- A row of pretend roof lamps for a toy rover, fixed for good to its hinged cover.
- Datum: the roof, under the bar's front face; x forward, z up; mm.
- Roof: flat from x -17.6 to 3.8, at least 31 wide; clear polycarbonate, which solvents crack.
- Two round sockets at x -6.5, y ±11: 3.9 across at the top, 3.7 at the bottom, 8.5 deep and open below.
- The cover swings about an axis at x -41, z -11.5. A hoop on the cab reaches 23.3 from that axis, and the bar must pass it.
- When the cover is fully open, the bar strikes the rover's dish and stops it.
- Load: 15 N down.
- Needed: 50,000 a year.

Cement would crack the roof, so the bar snaps in. Each 3.6 mm peg ends in a barb that reaches about 0.6 mm forward and hooks under the socket's lower edge, with 0.15 mm to spare. A full round peg would be too stiff and too thick to pass with its barb. Three flats thin its back, so it bends within the round socket.

ABS is springy enough for that, and stiff for the stop against the dish. The force to push it in is still to be tested.

The body is a hollow shell, 28.6 mm wide and 12 high, with 1.5 mm walls that thin to 1 mm where the shoulders meet the crown, cored from below. A post over each peg ties it to the shell. The rear overhangs the roof to x -23. There a square lower corner would come within 21.5 mm of the hinge axis and hit the hoop, so the heel is cut off at a slant. A cut that met the rear face at z 3.2 would clear the hoop by under 0.2 mm, and the bar can slip back 0.15 mm in its sockets, so it might rub. The cut therefore meets the rear face at z 4.25, which leaves 0.8 mm.

Four dummy lamps stand in a 3 mm recess in front. One slide forms the lamps and both barbs.

The part in FreeCAD (millimetres):

```python
"""Light bar."""

import math
import FreeCAD as App
import Part
from FreeCAD import Vector

DRAFT = 1.0
SLOPE = math.tan(math.radians(DRAFT))
DEEP = 0.6 * SLOPE  # the smaller draft of the pegs
LAMP_X = 101
LAMP_PEG = (94.5, 11)
LAMP_PEG_D = 3.6
LAMP_SOCKET, LAMP_BARB = 8.5, 0.7
LAMP_FLATS = ((0, 0.9), (45, 1.25), (-45, 1.25))  # at a peg's back: the angle of each, and its distance from the axis at the barb
LAMP_HOOK = -LAMP_SOCKET - 0.15
LAMPS, LAMP_PITCH, LAMP_D, LAMP_SUNK = 4, 5.6, 4.6, 3
RIGHT, LEFT = -1, 1
XZ = App.Rotation(Vector(1, 0, 0), 90)  # x stays, y turns to z
YZ = App.Rotation(Vector(1, 1, 1), 120)  # x turns to y, y to z, z to x


def flat(points, z=0):
    """A level face through the points."""
    return Part.Face(Part.makePolygon([Vector(*p, z) for p in points + points[:1]]))


def curved(runs):
    """A face bounded by runs of points: two make a line, three an arc; gaps are closed by lines."""
    edges = []
    for run, following in zip(runs, runs[1:] + runs[:1]):
        points = [Vector(*p) for p in run]
        if len(points) == 3:
            edges.append(Part.Arc(*points).toShape())
        elif len(points) == 2:
            edges.append(Part.makeLine(*points))
        if (points[-1] - Vector(*following[0])).Length > 1e-6:
            edges.append(Part.makeLine(points[-1], Vector(*following[0])))
    return Part.Face(Part.Wire(edges))


def across(face, y0, y1):
    """A face drawn in x and z, run from y0 to y1."""
    return face.transformed(App.Placement(Vector(0, y0, 0), XZ).toMatrix()).extrude(Vector(0, y1 - y0, 0))


def along(face, x0, x1):
    """A face drawn in y and z, run from x0 to x1."""
    return face.transformed(App.Placement(Vector(x0, 0, 0), YZ).toMatrix()).extrude(Vector(x1 - x0, 0, 0))


def oblong(x0, x1, y0, y1):
    return [(x0, y0), (x1, y0), (x1, y1), (x0, y1)]


def inward(points, by):
    """An anticlockwise polygon with each side moved in by so much."""
    out = []
    for before, here, after in zip(points[-1:] + points[:-1], points, points[1:] + points[:1]):
        a, b = (Vector(*here) - Vector(*before)).normalize(), (Vector(*after) - Vector(*here)).normalize()
        shift = Vector(-a.y - b.y, a.x + b.x, 0) * (by / (1 + a.dot(b)))
        out.append((here[0] + shift.x, here[1] + shift.y))
    return out


def drafted(points, z0, z1):
    """A prism on an anticlockwise polygon that narrows from z0 to z1."""
    faces = [flat(points, z0), flat(inward(points, abs(z1 - z0) * SLOPE), z1)]
    return Part.makeLoft([face.OuterWire for face in faces], True, True)


def both_sides(half):
    """A closed outline from the points of its half, mirrored in the first coordinate."""
    return half + [(-u, v) for u, v in reversed(half)]


def light_bar_body(inset=0, below=0):
    """Origin on the roof, under the front face; a crowned top stands between two shoulders, and falls away at the rear."""
    step = [(9.3, 9.4)] if not inset else []
    wall = [(14.3 - inset, -below), (14 - inset, 8.5 - inset), *step]
    crown = [(8.8 - inset, 11.1 - 1.3 * inset), (0, 12.1 - inset), (inset - 8.8, 11.1 - 1.3 * inset)]
    section = curved([*([point] for point in wall), crown, *([(-y, z)] for y, z in reversed(wall))])
    front = inset + LAMP_SUNK * inset / 1.5
    side = curved([[(-front, -below), (-front - 0.3, 13)], [(-10, 13 - inset), (-17.5, 11.6 - inset), (inset - 22.6, 8.6 - inset / 2)], [(inset - 22.9, -below)]])
    plan = drafted(inward([(-25, -11.5), (-17.5, -14.8), (2, -14.8), (2, 14.8), (-17.5, 14.8), (-25, 11.5)], inset), -2, 14)
    return along(section, -25, 1).common(across(side, -16, 16)).common(plan)


def lamp_recess():
    half = [(12.6, 1), (12.5, 7.2), (8, 8), (7.7, 9.6)]
    return drafted(both_sides(half), 1, -LAMP_SUNK).transformed(App.Placement(Vector(), YZ).toMatrix())


def light_bar_heel():
    return across(flat([(-24, -1), (-17.5, -1), (-24, 5.5)]), -16, 16)


def barbed_peg():
    """Thinned on three flats at its back, it bends through its round socket."""
    r, hook = LAMP_PEG_D / 2, LAMP_HOOK
    down = Vector(0, 0, -1)
    length = 0.5 - hook
    peg = Part.makeCone(r, r - DEEP * length, length, Vector(0, 0, 0), down)
    peg = peg.fuse(Part.makeCone(r - 0.15, 0.8, 2, Vector(LAMP_BARB, 0, hook), down))
    for turn, left in LAMP_FLATS:
        back = across(flat([(-r - 1, 0), (-r - 1, hook - 3), (-left, hook - 3), (-left, hook), (-r - 0.1, 0)]), -3, 3)
        peg = peg.cut(back.rotated(Vector(0, 0, 0), Vector(0, 0, 1), turn))
    return peg


x, y = LAMP_PEG[0] - LAMP_X, LAMP_PEG[1]
part = light_bar_body()
part = part.cut(light_bar_body(1.5, 1)).cut(light_bar_heel())
part = part.cut(lamp_recess())
for i in range(LAMPS):  # dummy lamps
    centre = Vector(-LAMP_SUNK - 0.1, (i - (LAMPS - 1) / 2) * LAMP_PITCH, 4.8)
    part = part.fuse(Part.makeCone(LAMP_D / 2, LAMP_D / 2 - 0.8, 0.8, centre, Vector(1, 0, 0)))
part = part.removeSplitter()
for side in (RIGHT, LEFT):
    boss = drafted(oblong(x - 2, x + 2.4, side * (y + 0.4) - 2.3, side * (y + 0.4) + 2.3), 11, 0)
    part = part.fuse(boss.common(light_bar_body(0.7))).removeSplitter()
    part = part.fuse(barbed_peg().translated(Vector(x, side * y, 0))).removeSplitter()

result = part
Part.show(result)
```
